To move cloth forward, a sewing head's feed bar rides on a small crank at the end of the main shaft. The crank's throw sets the stitch and must be adjustable from 1.25 to 2.5 mm, then stay put.

From the shaft's end face, outward positive:

- The shaft ends in a tongue 7.96 mm wide and 3 mm long, on its centre line; the throw is set along it. An M5 thread in the shaft's centre takes a clamping screw.
- At -3 mm a rotating eccentric begins, which turns with the shaft but must not be touched.
- From 2.5 to 9.5 mm lies the feed bar's bearing, a 6902 (15 x 28 x 7, inner ring 19.2 mm outside).
- A 22 mm washer under the screw's head covers the outer end. It must not rub on the bearing.

Speed 2,000 rpm, load about 150 N, turning. Make 120 a year.

Two things matter: a true journal for the bearing, and a throw that does not slip. I mill the crank from C45 and grind the 15 mm journal.

A disc of 19 mm, 5 mm thick, carries an 8 mm groove that fits the tongue. The groove is 2.5 mm deep and the tongue 3 mm long, so the crank seats on the shaft's end and stays 0.5 mm off the eccentric. At 19 mm the disc touches only the bearing's inner ring.

The screw passes through a slot 5.5 mm wide, which lets the shaft's centre lie 1.25 to 2.5 mm from the journal's. At full throw 2.25 mm of wall remains between slot and journal.

The journal is 7.3 mm long for a bearing of 7. The washer therefore clamps the crank and clears the bearing by 0.3 mm. With 5 kN in the screw and a friction of 0.15, one face alone holds 750 N against the 150 N that tries to shift the throw.

CAD program (CadQuery, mm):

```python
"""Feed crank. About its journal. The shaft's end face lies at x = -6, and outward is -x. The end screw clamps it on the shaft's tongue, at the stitch length that is set."""

import cadquery as cq

CLEAR = {3: 3.4, 4: 4.5, 5: 5.5, 6: 6.6, 8: 9, 10: 11}  # ISO 273 medium

FEED_THROWS, FEED_LEAD, TONGUE_W, TONGUE_X = (1.25, 2.5), 32, 8, (-6, -3)
FEED_BEARING_X = (-15.5, -8.5)


def along_feed(x):
    """A workplane across the shaft, its local x along the feed crank's throw."""
    return cq.Workplane("YZ", origin=(x, 0, 0)).transformed(rotate=(0, 0, 90 - FEED_LEAD))


JOURNAL_END = FEED_BEARING_X[0] - 0.3
stock = 0

flange = (
    cq.Workplane("YZ", origin=(FEED_BEARING_X[1], 0, 0))
    .circle(19 / 2)
    .extrude(TONGUE_X[1] - 0.5 - FEED_BEARING_X[1])
)
journal = (
    cq.Workplane("YZ", origin=(JOURNAL_END, 0, 0))
    .circle((15 + stock) / 2)  # bore of a 6902
    .extrude(FEED_BEARING_X[1] - JOURNAL_END)
)
tongue = along_feed(TONGUE_X[0]).rect(40, TONGUE_W).extrude(TONGUE_X[1] - TONGUE_X[0])
screw_slot = (
    along_feed(JOURNAL_END)
    .center(-sum(FEED_THROWS) / 2, 0)
    .slot2D(FEED_THROWS[1] - FEED_THROWS[0] + CLEAR[5], CLEAR[5])
    .extrude(TONGUE_X[0] - JOURNAL_END)
)

result = flange.union(journal).cut(tongue).cut(screw_slot)
```
